Floor of a 1 kg quadcopter's frame; a matching plate sits 13 mm above. Dry use, 500 a year.

Datum, mm: x across, y aft; front motor shafts at (±200,0), each pulling up 7.4 N. From each shaft, u runs inward and aft at 22°, v across.

M3 spacers: u,v (19,0), (−9.5,±16.5), (96,0), (112,0), (150,0); x,y (±23,55), (±39,96), (±35,148), (±35,226), (±19,275). Tail block, M3: (±6.5,300). Power board, M3: 30.5 square about (0,130).

Upright 1.5 mm ribs with 10 mm tabs: u 26, 62, 98, 164 at v ±14; (±7.25,190), (±7.25,228); also 9, 59, 109 along lines from (±42,102), converging 2.5° each. Leg necks, 28 long, entering at a slant: u 129, v ±7.25. Skid necks, 42 long: (±7.25,265).

Motor foot: M3 cross, 16/19, with 6 mm clip. Battery 40 wide below, 20 mm strap at y 88. Its 15.5 x 8 plug passes at (0,166). Fingers reach motor plugs at u 36 and (±21,227).

The plate locates almost everything, but the motors' thrust stresses it little, because it works as one skin of a 13 mm deep box. I rout it in one piece from 1.5 mm black G10 glass-epoxy laminate, arms, body and boom together, so no joint interrupts the load path and no tooling is needed.

The arms are about 36 mm wide at their narrowest, enough to hold the ribs at ±14 mm, and flare round the outer motor spacers. M3 holes are 3.2 mm. Rib slots are 1.6 mm wide with round ends that grip the tabs' corners, and have a 0.4 mm chamfer on top, where the ribs enter. The leg slots are 1.5 mm longer than the necks call for, since the legs come through at a slant.

At each motor four short slots replace round holes, so the 16/19 cross fits either way round; an 8 mm hole clears the clip. Openings of 24 x 20 mm and 19 x 21 mm admit finger and thumb to the plugs. A 12 x 21 mm slot passes the battery plug turned lengthwise.

The part in CadQuery (millimetres):

```python
"""Lower plate."""

import math
import cadquery as cq

T = 1.5  # every frame plate
GAP = 13  # between two plates: the standoffs' length
SLOT = T + 0.1  # set to the batch of sheet by the cutter's offset
TAB = 10
SLOT_END = 0.3  # a tab's corners reach this far into its slot's round ends and bite 0.02, so it stands firm and has no end play
SLOT_LEAD = 0.4  # chamfer on the side that the tabs enter
M3_CLEAR = 3.2
CAGE_R = 19
CLIP_HOLE = 8
MOUNT_NEAR, MOUNT_FAR = 16, 19  # the M3 cross of 28 mm outrunners
ARM_HALF = 18
POD = [(24, -ARM_HALF, 30), (-13, -22, 5), (-19, 0, 18), (-13, 22, 5), (24, ARM_HALF, 30)]
SPAN, SWEEP = 400, 22
ARM_POST = 96
ARM_WINDOW, ARM_WINDOW_SIZE = 36, (24, 20, 5)  # finger and thumb take the bullet plugs through both plates
WEB_OFF = 14
WEB_FROM = 12
WEB_TABS = (14, 50, 86)
ROOT_WEB_FROM, ROOT_WEB_LENGTH = 149, 30
TWIN = (GAP + T) / 2  # half the spacing of two plates on one standoff
LEG_AT = 100
LEG_NECK = (15, 43)
LEG_POSTS = (12, 50)  # between the twin legs, they hold the upper plate down on both corners of the head
NOSE_POST, SIDE_POST = (23, 55), (39, 96)
BOOM_POSTS = [(35, 148), (35, 226), (19, 275)]  # along both edges, they close the boom's box against twist
LOWER_NOSE = [(0, 32, 30), (27, 50, 10)]
FLANK = [(47, 90, 20), (41, 230, 30), (24, 281, 4)]
FLANK_WEB = (42, 102)
FLANK_TAPER = 2.5
FLANK_WEB_TABS = (9, 59, 109)
TAIL_END = 314
LOWER_BOOM = [(19, TAIL_END, 5)]
BODY_WINDOW, BODY_WINDOW_SIZE = (21, 227), (19, 21, 5)  # at the tail motors' bullet plugs
LEAD_SLOT_Y, LEAD_SLOT_SIZE = 166, (12, 21, 2)  # the battery's socket and leads pass up through both plates
SKID_Y = 280
BOOM_LOWER_TABS = (-90, -52)
SKID_NECK = (-36, 6)
TAIL_Y = 300
BLOCK_PLATE_X = 6.5
BATTERY, BATTERY_Y = (40, 105, 22), 88
STRAP_W, STRAP_T = 20, 1.5
STRAP_SLOT = (2.5, STRAP_W + 2)
PDB_HOLES = 30.5
PDB_Y = 130
SIDES = (-1, 1)  # left and right, seen from in front


def sin(angle):
    return math.sin(math.radians(angle))


def cos(angle):
    return math.cos(math.radians(angle))


def place_at(x, y, angle=0):
    return cq.Location((x, y, 0), (0, 0, 1), angle)


def on_arm(side, along, behind=0):
    """Plan position, measured inboard from a front shaft and aft of the arm's centre line."""
    return side * (SPAN / 2 - along * cos(SWEEP) + behind * sin(SWEEP)), along * sin(SWEEP) + behind * cos(SWEEP)


def arm_place(side, along=0, behind=0):
    """A place on a front arm, with x pointing inboard."""
    return place_at(*on_arm(side, along, behind), SWEEP if side < 0 else 180 - SWEEP)


def flank_place(side, along=0):
    """A place on a flank web, with x pointing aft."""
    x, y = FLANK_WEB
    return place_at(side * x, y, 90 + side * FLANK_TAPER) * place_at(along, 0)


def square(pitch, y=0):
    return [(a * pitch / 2, y + b * pitch / 2) for b in SIDES for a in SIDES]


def pair(x, y):
    return [(side * x, y) for side in SIDES]


CAGE = [(CAGE_R * cos(a), CAGE_R * sin(a)) for a in (0, 120, 240)]
DECK_POSTS = pair(*NOSE_POST) + pair(*SIDE_POST)
FRAME_POSTS = [*(on_arm(s, x, y) for s in SIDES for x, y in CAGE),
               *(on_arm(s, ARM_POST) for s in SIDES), *(on_arm(s, LEG_AT + x) for s in SIDES for x in LEG_POSTS),
               *(place for post in BOOM_POSTS for place in pair(*post))]


def outline(corners):
    """A plate through corners (x, y, radius)."""
    plate = cq.Workplane("XY").polyline([corner[:2] for corner in corners]).close().extrude(T)
    for x, y, radius in corners:
        plate = plate.edges(cq.selectors.NearestToPointSelector((x, y, T / 2))).fillet(radius)
    return plate


def mirrored(corners):
    return [(-x, *rest) for x, *rest in corners]


def symmetric(half):
    return outline(half + mirrored([corner for corner in half if corner[0]])[::-1])


def cut_slots(plate, places, length=TAB):
    return plate.pushPoints(places).slot2D(length - 2 * SLOT_END + SLOT, SLOT).cutBlind(T)


def cut_holes(plate, places, d=M3_CLEAR):
    return plate.pushPoints(places).circle(d / 2).cutBlind(T)


def cut_windows(plate, places, size):
    return plate.pushPoints(places).slot2D(*size).cutBlind(T)


def cut_openings(plate, places, size):
    length, width, radius = size
    return plate.cut(cq.Workplane("XY").pushPoints(places).rect(length, width).extrude(T).edges("|Z").fillet(radius))


def slot_mouths(plate):
    """The edges of all tab slots on a plate's upper face."""
    wires = plate.faces(">Z").val().innerWires()
    return [edge for wire in wires
            if any(arc.geomType() == "CIRCLE" and math.isclose(arc.radius(), SLOT / 2, abs_tol=1e-6) for arc in wire.Edges())
            for edge in wire.Edges()]


def cut_motor_seats(plate, places):
    """Slots that take the motor's cross either way round, and room for its clip."""
    plate = cut_holes(plate, places, CLIP_HOLE)
    cross = [place * place_at(0, 0, angle) * place_at((MOUNT_NEAR + MOUNT_FAR) / 4, 0)
             for place in places for angle in (0, 90, 180, 270)]
    return cut_windows(plate, cross, ((MOUNT_FAR - MOUNT_NEAR) / 2 + M3_CLEAR, M3_CLEAR))


def boom_places(stations):
    return [place_at(s * TWIN, SKID_Y + x, 90) for s in SIDES for x in stations]


def frame_plate(nose, boom):
    """Arms, body and boom in one, with what the lower and upper plates have in common."""
    plate = symmetric(nose + [(*on_arm(1, along, behind), r) for along, behind, r in POD] + FLANK + boom)
    plate = cut_holes(plate, FRAME_POSTS + DECK_POSTS + pair(BLOCK_PLATE_X, TAIL_Y))
    plate = cut_slots(plate, [arm_place(s, WEB_FROM + x, b * WEB_OFF) for s in SIDES for b in SIDES for x in WEB_TABS])
    plate = cut_slots(plate, [arm_place(s, ROOT_WEB_FROM + ROOT_WEB_LENGTH / 2, b * WEB_OFF) for s in SIDES for b in SIDES])
    plate = cut_slots(plate, [flank_place(s, along) for s in SIDES for along in FLANK_WEB_TABS])
    plate = cut_openings(plate, [arm_place(s, ARM_WINDOW) for s in SIDES], ARM_WINDOW_SIZE)
    plate = cut_openings(plate, [(0, LEAD_SLOT_Y)], LEAD_SLOT_SIZE)
    return cut_openings(plate, pair(*BODY_WINDOW), BODY_WINDOW_SIZE)


plate = frame_plate(LOWER_NOSE, LOWER_BOOM)
plate = cut_motor_seats(plate, [arm_place(s) for s in SIDES])
plate = cut_holes(plate, square(PDB_HOLES, PDB_Y))
plate = cut_slots(plate, [arm_place(s, LEG_AT + sum(LEG_NECK) / 2, b * TWIN) for s in SIDES for b in SIDES], LEG_NECK[1] - LEG_NECK[0] + 1.5)
plate = cut_slots(plate, boom_places(BOOM_LOWER_TABS))
plate = cut_slots(plate, boom_places([sum(SKID_NECK) / 2]), SKID_NECK[1] - SKID_NECK[0])
plate = cut_windows(plate, [place_at(s * (BATTERY[0] + STRAP_T) / 2, BATTERY_Y, 90) for s in SIDES], STRAP_SLOT[::-1])

result = plate.newObject(slot_mouths(plate)).chamfer(SLOT_LEAD)
```
